Each leg of a press bench needs a closed lower end that takes an adjustable foot. The leg is a square tube, 50 mm outside with a 3 mm wall, and on its centreline a bought levelling foot with an M16 stud, 80 mm long, screws up into the tube and is locked by a nut from below. The whole cell weighs about 380 kg and may rock on two opposite feet, which puts 1.9 kN on each; it stands indoors, and forty pieces are needed a year.

The plate has to carry 1.9 kN from a central thread out to the tube's wall. Mild steel S235 welds to the leg without preparation, and a laser cuts the square blank.

At 60 x 60 mm it stands 5 mm proud of the tube all round, which gives a fillet weld its ledge. The corners have the tube's 5 mm radius.

The thread sets the thickness: 10 mm holds five turns of M16. Bending is small. Taken as a beam across the tube's 44 mm opening, with the hole taken out, it sees 1,900 x 44 / 4 / (44 x 10² / 6) = 28 MPa.

The M16 thread runs right through, so the stud can rise into the leg. It is cut after welding, because heat and spatter would spoil a finished thread.

The part in OpenSCAD (millimetres):

```openscad
// Foot plate.

$fn = 96;

TUBE = 50;
TUBE_R = 5;
FOOT_PLATE_T = 10;
LEVELLING_FOOT_D = 16;  // M16 tapped through
eps = 0.01;

module rounded_square(size, r) {
    offset(r = r)
        square(size - 2 * r, center = true);
}

difference() {
    linear_extrude(height = FOOT_PLATE_T)
        rounded_square(TUBE + 10, TUBE_R);

    // levelling foot
    translate([0, 0, -eps])
        cylinder(d = LEVELLING_FOOT_D, h = FOOT_PLATE_T + 2 * eps);
}
```
